The coil of a contactor needs a former that also holds the magnet's core down. It takes 1,200 turns of 0.28 mm wire; count on copper filling half the winding space.

Sizes are in mm from the core's yoke, on which the former stands. The core's centre leg is 24 x 14 and 12.3 high. The armature's leg, of the same section, comes down over it to a height of 12.5. It may wander 1 sideways and must not rub. The outer legs of both start 18 from the middle, across the 14 side.

At a height of 24, ribs of the contactor's front half press on the former's two ends, from 17 outward along the 24 side. The core lies on a foam cushion, squeezed from 3 to 2, which pushes core and former up against these ribs. On that side a live strap passes 23.5 from the middle. A return spring, 34 outside with 1.5 wire, also stands on top. It pushes with about 13 N and must stay centred.

The coil's thermal fuse opens at 130 °C. Quantity: 40,000 a year.

Wire, core and moving armature share one small window, so each side of the former is set by a neighbour. It is injection moulded in flame-retardant, glass-filled PBT, which insulates and keeps its shape beside a warm coil.

- **Stepped bore:** up to 11.5 it is 24.3 x 14.3 and fits the core. Above that it is 26.4 x 16.4, so the armature has 1.2 on every side. The step lies 1 below the armature's lowest point.
- **Tube 29 x 19:** this leaves a wall of 1.3 round the wider bore, which draft thins to 1.1 at the upper corners. Its corners have a radius of 1, so that they don't kink the wire.
- **Flanges 44 x 33.5 x 1.5:** they clear the outer legs by 1.25. Draft leaves the upper one 0.15 low where the front half's ribs begin; the foam under the core takes this up. The winding space is 7.25 x 21 = 152 mm²; the wire needs 1,200 x 0.0616 / 0.5 = 148 mm².
- **Two ribs on top:** their corners reach 15 from the middle, just inside the spring's 15.5 inner radius, and centre it.

The model, in CadQuery:

```python
"""Bobbin. The core's yoke, from which the brief measures heights, lies at z = 12.5 (COIL_Z); x runs along the 24 side."""

import math

import cadquery as cq

DRAFT = 0.5
RIB = 1.5
PLAY = 0.3
SPLIT_Z = 36.5
STACK = 24
TONGUE = 14
COIL_Z = 12.5
FACE_Z = 25
BOBBIN = (44, 33.5)
BOBBIN_T = 1.5
TUBE = (29, 19)
TUBE_R = 1
LEG_ROOM = 1.2

middle = (COIL_Z + SPLIT_Z) / 2
tube = (
    cq.Workplane("YZ")
    .center(0, middle)
    .rect(TUBE[1], SPLIT_Z - COIL_Z - BOBBIN_T)
    .extrude(TUBE[0] / 2, both=True, taper=DRAFT)
    .faces("<X or >X")
    .edges("<Y or >Y")
    .fillet(TUBE_R)
)
flanges = (
    cq.Workplane("YZ")
    .pushPoints([(0, COIL_Z + BOBBIN_T / 2), (0, SPLIT_Z - BOBBIN_T / 2)])
    .rect(BOBBIN[1], BOBBIN_T)
    .extrude(BOBBIN[0] / 2, both=True, taper=DRAFT)
)
# ribs centre the spring
ribs = (
    cq.Workplane("YZ")
    .pushPoints([(-12, SPLIT_Z + 0.5), (12, SPLIT_Z + 0.5)])
    .rect(RIB, 2)
    .extrude(8, both=True, taper=DRAFT)
)
bobbin = tube.union(flanges).union(ribs)

# the bore fits the core and stands clear of the armature
for room, end in ((PLAY, COIL_Z), (2 * LEG_ROOM, SPLIT_Z)):
    depth = FACE_Z - 1 - end
    flare = 2 * abs(depth) * math.tan(math.radians(DRAFT))  # the bore widens towards its mouth
    bore = (
        cq.Workplane("XY", origin=(0, 0, end))
        .rect(STACK + room + flare, TONGUE + room + flare)
        .extrude(depth, taper=DRAFT)
    )
    bobbin = bobbin.cut(bore)

result = bobbin
```
